Two posts carry the upper tank of an electrophoresis cell. On each post a nut holds the tank down and also guides the lid into place.

Take heights from the tank's top. The post's M8 tip ends at 18 mm. A rubber washer, 16 mm across with an 8 mm hole, lies under the nut and is squeezed to 1.8 mm. The lid has a 21 mm hole round the nut, widened to 25 mm over the lowest 2 mm. Seated, its underside is at 7 mm. Its electrical sockets meet their pins when it is still 8.8 mm above its seat, and by then it must be centred.

Someone may lift the filled cell, 66 N, by the upper tank, so allow 33 N a nut. The nut is undone by hand to change posts. Pins at up to 600 V stand about 28 mm from the post's axis, and TBE buffer splashes here, at 4 to 50 °C. Quantity: 600 a year.

Besides holding the tank, this nut is the lid's guide, and that sets its outside. It is 20 mm across, 0.5 mm clear all round in the lid's hole, and 22 mm high with a 2 mm radius on top. The lid's hole reaches the full diameter 12.8 mm above its seat, so the lid is centred 4 mm before the contacts meet.

I turn it from acetal, which insulates near the live pins and doesn't corrode in buffer. The load is small: 33 N over 16 mm of M8 thread shears about π x 8 x 16/2 = 200 mm², under 0.2 MPa.

The top is closed, to keep splashes off the thread. The post enters 16.2 mm, and the thread is 18.5 mm deep, so the nut presses the washer before it bottoms. The hole ends flat at 20.5 mm and leaves a top of 1.5 mm. An ordinary drill point, about 2 mm long, would break through it.

CAD program (build123d, mm):

```python
"""Cap nut, open end down; z = 0 is its underside, 1.8 mm above the tank's top."""

from build123d import *

TIP_D = 8
CAP_D, CAP_H, CAP_R = 20, 22, 2
CAP_TAP, CAP_DRILL = 18.5, 20.5  # flat-bottomed
EDGE = 0.5
TAP_DRILL = {4: 3.3, 6: 5, 8: 6.8}
ON_FLOOR = (Align.CENTER, Align.CENTER, Align.MIN)


def blind_thread(d, tapped, drilled, point=0.3):
    """The room of a tapped hole that goes down from z = 0; the drill's point is a share of its diameter."""
    core = TAP_DRILL[d]
    with BuildPart(mode=Mode.PRIVATE) as hole:
        with BuildSketch(Plane.XZ):
            Polygon((0, 0), (0, -drilled - point * core), (core / 2, -drilled), (core / 2, -tapped),
                    (d / 2, -tapped), (d / 2, 0), align=None)
        revolve()
    return hole.part


with BuildPart() as p:
    Cylinder(CAP_D / 2, CAP_H, align=ON_FLOOR)
    fillet(p.edges().group_by(Axis.Z)[-1], CAP_R)
    chamfer(p.edges().group_by(Axis.Z)[0], EDGE)
    add(blind_thread(TIP_D, CAP_TAP, CAP_DRILL, point=0), rotation=(180, 0, 0), mode=Mode.SUBTRACT)

result = p.part
```
